- Carries two upright backpack rails behind a toy robot's back plate. One per robot, 50,000 a year.
- Datum: an M4 bolt through the flat back plate. Its 7 mm head is on the bracket's side and is turned with a screwdriver from behind, through a 14 mm gap between the rails.
- The rails' flat faces lie 11 mm from the plate. Each is held by an M4 × 6 bolt, 12.7 mm to the left or right of the datum. The rails are 0.8 mm thick.
- The nuts for the rails, 7 mm across flats and 2 mm thick, sit between rail and plate.
- A child may pull one rail straight away from the plate, with 3 N.

The rails need two seats, 11 mm off the plate, with a screwdriver path between them. A strip bent into a hat gives all three: the crown lies on the plate and the feet carry the rails.

It is stamped in 0.8 mm DC01, which takes four bends of 0.8 mm inside radius, and powder coated. The feet are bent first, then the legs, while the crown stays on the carrier.

The crown is 13.5 mm wide outside, which leaves 11.9 mm between the legs for the 7 mm bolt head. Outside the legs, each rail nut has 12.7 − 6.75 − 0.8 − 4.0 = 1.1 mm from its corner to the bend. The rail bolts end 5.8 mm short of the plate.

A 3 N pull on one foot gives 3 × 12.7 = 38 N mm at the crown's hole, which yields at 160. The strip is 11.8 mm wide and 37.2 mm long over its round ends. Both legs have a 4.3 mm hole at mid-height.

The part in CadQuery (millimetres):

```python
"""Hat bracket."""

import cadquery as cq

PITCH = 12.7
SHEET = 0.8
WIDTH = 11.8
HOLE = 4.3  # clears M4 after coating
BEND_R = 0.8
HAT_CROWN, HAT_HEIGHT = 13.5, 11
HAT = 2 * PITCH + WIDTH

# Half of the bent strip, left overlong for the slot outline to trim
end, outer, inner = HAT / 2 + SHEET, HAT_CROWN / 2, HAT_CROWN / 2 - SHEET
brim = HAT_HEIGHT - SHEET
outer_r = BEND_R + SHEET
half = (
    cq.Workplane("XZ", origin=(0, WIDTH / 2, 0))
    .moveTo(0, 0)
    .lineTo(outer - outer_r, 0)
    .tangentArcPoint((outer, outer_r), relative=False)
    .lineTo(outer, brim - BEND_R)
    .tangentArcPoint((outer + BEND_R, brim), relative=False)
    .lineTo(end, brim)
    .lineTo(end, HAT_HEIGHT)
    .lineTo(inner + outer_r, HAT_HEIGHT)
    .tangentArcPoint((inner, HAT_HEIGHT - outer_r), relative=False)
    .lineTo(inner, SHEET + BEND_R)
    .tangentArcPoint((inner - BEND_R, SHEET), relative=False)
    .lineTo(0, SHEET)
    .close()
    .extrude(WIDTH)
)
strip = half.union(half.mirror("YZ"))

outline = (
    cq.Workplane("XY")
    .slot2D(HAT, WIDTH)
    .extrude(HAT_HEIGHT)
    .cut(cq.Workplane("XY").rarray(PITCH, 1, 3, 1).circle(HOLE / 2).extrude(HAT_HEIGHT))
)
cross_hole = (
    cq.Workplane("YZ", origin=(-HAT_CROWN, 0, HAT_HEIGHT / 2))
    .circle(HOLE / 2)
    .extrude(2 * HAT_CROWN)
)

result = strip.intersect(outline).cut(cross_hole)
```
